Between the shaft of a decorative column and the block at each of its ends there is a 14 mm space, to be filled by a classical bead and step. One piece has to serve both ends, turned over.

All of it lies against a flat post. The block is 66 mm wide and stands 20 mm out, with its front edges rounded to 2 mm. The shaft is 54 mm wide and 14 mm out, with 12 mm rounded edges. Everything shares one centre line.

Mind the cupboard door beside the column: fully open, it comes to rest against the upper block's upright front edge, and must not touch the collar. There are four collars to a hutch, 1600 a year, in chestnut-brown wood.

The piece steps down from block to shaft in two stages. The bead next to the block is 64 mm wide, 19 out and 8 high. The step next to the shaft is 56 wide, 15 out and 6 high, so it shows 1 mm beyond the shaft.

The door decides how far the bead may come out. Set 1 mm inside the block on each face, its square upright corner lies 1.4 mm from the centre of the block's 2 mm rounding. That is 0.6 mm inside the curve, so the door meets the block first.

The bead's upper and lower edges have a 3 mm radius in front and at the sides, with a 2 mm flat between. The back stays flat for glue, which is enough for a piece that carries nothing.

It is solid cherry, stepped and then beaded from both faces. One shape for both ends means one set-up for 1600 pieces.

The model, in CadQuery:

```python
"""Collar. The bead and step at each end of a pilaster."""

import cadquery as cq

BLOCK = 66
PROUD = 20
COLLAR, COLLAR_BEAD, COLLAR_R, COLLAR_IN, COLLAR_STEP = 14, 8, 3, 1, 5


def block(inset, bottom, top):
    """A box set in from the front and sides of the pilaster block, its back on y = 0."""
    return cq.Workplane("XY", origin=(0, inset - PROUD, bottom)).box(
        BLOCK - 2 * inset, PROUD - inset, top - bottom, centered=(True, False, False)
    )


bead = block(COLLAR_IN, 0, COLLAR_BEAD).edges("#Z and (not >Y)").fillet(COLLAR_R)
collar = bead.union(block(COLLAR_STEP, COLLAR_BEAD, COLLAR))

result = collar
```
